This piece brings 125 A at 58 V into the bottom clamp of a rail-mounted battery breaker, and must come out of it downward without its bolt being removed, so that the breaker can be unclipped. Take the axis of its M6 bolt, which faces forward, as the datum, with left and right as seen from behind. The clamp's centre is 25 mm to the left and its mouth 17 mm below; it takes a 3 mm blade, up to 13 mm wide and 12 mm deep. The bolt's seat lies 1.5 mm behind the blade's mid-plane. The breaker's side is 11.5 mm left of the bolt and the next breaker 12 mm right. An insulated floor lies 43.3 mm below. Each year 2,000 are wanted, for indoor cabinets.

Because the bolt's seat and the blade's back lie in one plane, the comb can be flat: 3 mm copper, laser cut, tumbled and tinned, with no fold.

Its tooth is 12 mm wide and enters the clamp by 11 mm. The bolt sits at the bottom of an upright slot with 12 mm of travel, so a loosened comb drops and the tooth clears the breaker by 1 mm. At the bottom of that travel it is still 0.8 mm above the floor.

The palm round the slot is 20 mm wide, which fits between the two breakers. Tooth and cross strip are both 12 x 3 = 36 mm², so they run at 3.5 A/mm². Beside the 6.6 mm slot there are 40 mm², or 3.1 A/mm².

The part in CadQuery (millimetres):

```python
"""Battery comb. x runs to the right as seen from behind, y forward and z up.
The brief's datum, the bolt's axis, lies at x = -164, z = 89; the bolt's seat is at y = 328.5."""

import cadquery as cq

D = 350
CORNER = 1.5
CLEAR = {3: 3.6, 4: 4.5, 6: 6.6}
SHOULDER = 44
DEVICE_H = 80
DIN_Y, DIN_Z, CLAMP_Y, CLAMP_DEPTH = D - 1 - SHOULDER, 112, 25, 12
BATTERY_X = -189
T_BAR = 3
LINK_W = 20
BIG_TOOTH = 12
BAR_END = 10
COMB_H, COMB_GAP, COMB_DROP, COMB_BOLT_Z = 12, 1.5, 12, 89  # a loosened comb drops out of its breaker
COMB_Y = DIN_Y + CLAMP_Y - T_BAR / 2
LINK_X = -164
teeth_x = [BATTERY_X]
width = BIG_TOOTH
bolt_x = LINK_X

foot = DIN_Z - DEVICE_H / 2
top, start = foot - COMB_GAP, teeth_x[0] - width / 2
plate = (
    cq.Workplane("XZ", origin=(0, COMB_Y, 0))
    .polyline([
        (start, top - COMB_H),
        (bolt_x + LINK_W / 2, top - COMB_H),
        (bolt_x + LINK_W / 2, COMB_BOLT_Z + COMB_DROP + BAR_END),
        (bolt_x - LINK_W / 2, COMB_BOLT_Z + COMB_DROP + BAR_END),
        (bolt_x - LINK_W / 2, top),
        (start + width, top),
        (start + width, top + COMB_GAP + CLAMP_DEPTH - 1),
        (start, top + COMB_GAP + CLAMP_DEPTH - 1),
    ])
    .close()
    .extrude(-T_BAR)
    .edges("|Y")
    .fillet(CORNER)
    .pushPoints([(bolt_x, COMB_BOLT_Z + COMB_DROP / 2)])
    .slot2D(COMB_DROP + CLEAR[6], CLEAR[6], 90)
    .cutThruAll()
)

result = plate
```
